Each drive wheel of our disinfection robot slides up and down on two upright posts. I need the piece that ties a post's head to the plate above it.

Take the top of the 3 mm tie plate that lies on the post's shoulder as z = 0. The post's M8 stud stands 12 mm out of it, through an 8.5 mm hole. The underside of the upper plate is at z = 51; that plate is 3 mm steel with a 5.5 mm hole on the same axis.

The piece must clamp the tie plate down, hold the post's head against about 50 N sideways, and take 90 N upward from the spring. It is fitted from above before the upper plate goes on, with the post held by a spanner. Dry indoor use. We need 800 a year.

The gap is 51 mm and both ends are threaded joints, so one long nut does the work of a nut and a spacer. I make it from hexagon bar, faced to exactly 51 mm: a spanner can turn it, and only its ends and threads need machining.

The lower end is tapped M8, 14 mm deep, so the 12 mm stud never bottoms and the nut's face clamps the tie plate. The upper end is tapped M5, also 14 mm deep, for a screw through the upper plate. About 14 mm of solid bar remains between the two drillings.

With 17 mm across flats, 4.5 mm of wall surrounds the M8 thread, and the end face bears on a ring from 8.6 to 16 mm. The loads are small, so 6061-T6 aluminium is enough. Chamfered corners at both ends keep burrs off the plates.

The part in CadQuery (millimetres):

```python
"""Post nut."""

from math import cos, radians, tan
import cadquery as cq

BASE_TOP = 238
PITCH = {3: 0.5, 4: 0.7, 5: 0.8, 6: 1, 8: 1.25, 10: 1.5}
DRILL_POINT = 118
PLATE = 3
UPPER_Z = BASE_TOP - PLATE
WHEEL_D = 165
AXLE_Z = WHEEL_D / 2
CARRIER_H = 61
CARRIER_RISE = 4
LEAD_IN = 0.5
CARRIER_TOP = AXLE_Z + CARRIER_RISE + CARRIER_H / 2
SPRING_FITTED = 56
GUIDE_FLANGE_T = 4
SPRING_Z = CARRIER_TOP + GUIDE_FLANGE_T
GUIDE_Z = SPRING_Z + SPRING_FITTED
TIE_Z = GUIDE_Z + GUIDE_FLANGE_T
POST_NUT_FLATS, POST_NUT_L, POST_NUT_THREAD = 17, UPPER_Z - TIE_Z - PLATE, 14  # a long nut stays each post to the upper plate


def tapped(m, depth):
    """Blind threads with a lead-in, drilled three pitches deeper."""
    d = m - PITCH[m]
    drilled = depth + 3 * PITCH[m]
    return revolved(
        (0, 0),
        (m / 2 + 0.3, 0),
        (m / 2, -0.3),
        (m / 2, -depth),
        (d / 2, -depth),
        (d / 2, -drilled),
        (0, -drilled - d / 2 / tan(radians(DRILL_POINT / 2))),
    )


def revolved(*profile):
    """A body of revolution about z from (radius, height) points."""
    return cq.Workplane("XZ").polyline(profile).close().revolve(360, (0, 0), (0, 1))


def hexagon_bar(flats, length):
    """Its corners are chamfered at both ends."""
    end = flats / 2 - LEAD_IN
    return (
        cq.Workplane("XY")
        .polygon(6, flats / cos(radians(30)))
        .extrude(length)
        .intersect(revolved((0, 0), (end, 0), (end + 3, 3), (end + 3, length - 3), (end, length), (0, length)))
    )


result = (
    hexagon_bar(POST_NUT_FLATS, POST_NUT_L)
    .cut(tapped(8, POST_NUT_THREAD).rotate((0, 0, 0), (1, 0, 0), 180))
    .cut(tapped(5, POST_NUT_THREAD).translate((0, 0, POST_NUT_L)))
)
```
